A touchscreen is fitted from below into a robot's plastic top cap. This part holds it there.

- Screen module: 232 × 150 × 10 mm, 480 g. A driver board, 110 × 60 and 9 mm deep, stands on the middle of its back.
- A foam gasket between glass and cap must be squeezed from 3 to 2 mm.
- Cap: four plastic bosses at (±122, ±40) from the screen's centre, for 3.5 mm thread-forming screws. Their ends are level with the screen's back when the gasket is at 2 mm.
- Guests press the glass with up to 50 N.
- The screen must come out for repair. Leads leave from its back.
- Number needed: 1,000 a year.

The boss ends and the screen's back lie in one plane, so a flat frame is enough: screwed down on the bosses, it sets the gasket to 2 mm by itself. It is laser-cut from 2 mm steel, with no bends, and zinc plated.

The outline is 256 × 130 mm. The length reaches 6 mm past the screws, and the width stays 10 mm inside the screen's long edges. An opening of 192 × 94 mm clears the driver board by 41 mm at its ends and 17 mm at its sides, which leaves a way for the leads and for air.

What remains overlaps the screen by 20 mm at each end. A press of 50 N goes from the screen's edge at 116 mm to the screws at 122 mm, a lever of only 6 mm, so 2 mm of steel hardly bends. The four holes are 3.9 mm, close on the 3.5 mm screws, so the frame can't wander. Inner corners of 10 mm avoid sharp notches.

The model, in CadQuery:

```python
"""Screen frame."""

import cadquery as cq

SIDES = (1, -1)


def four(x, y):
    return [(i * x, j * y) for j in (-1, 1) for i in SIDES]


TAPPING_HOLE = 3.9
SCREEN = (232, 150, 10)  # 10.1 inch module, 217 x 136 active
FRAME_HOLES = four(122, 40)
SHEET = 2

frame = (
    cq.Workplane("XY")
    .rect(2 * FRAME_HOLES[0][0] + 12, SCREEN[1] - 20)
    .extrude(SHEET)
    .edges("|Z")
    .fillet(6)
)
window = (
    cq.Workplane("XY")
    .rect(SCREEN[0] - 40, SCREEN[1] - 56)
    .extrude(SHEET)
    .edges("|Z")
    .fillet(10)
)
holes = cq.Workplane("XY").pushPoints(FRAME_HOLES).circle(TAPPING_HOLE / 2).extrude(SHEET)

result = frame.cut(window).cut(holes)
```
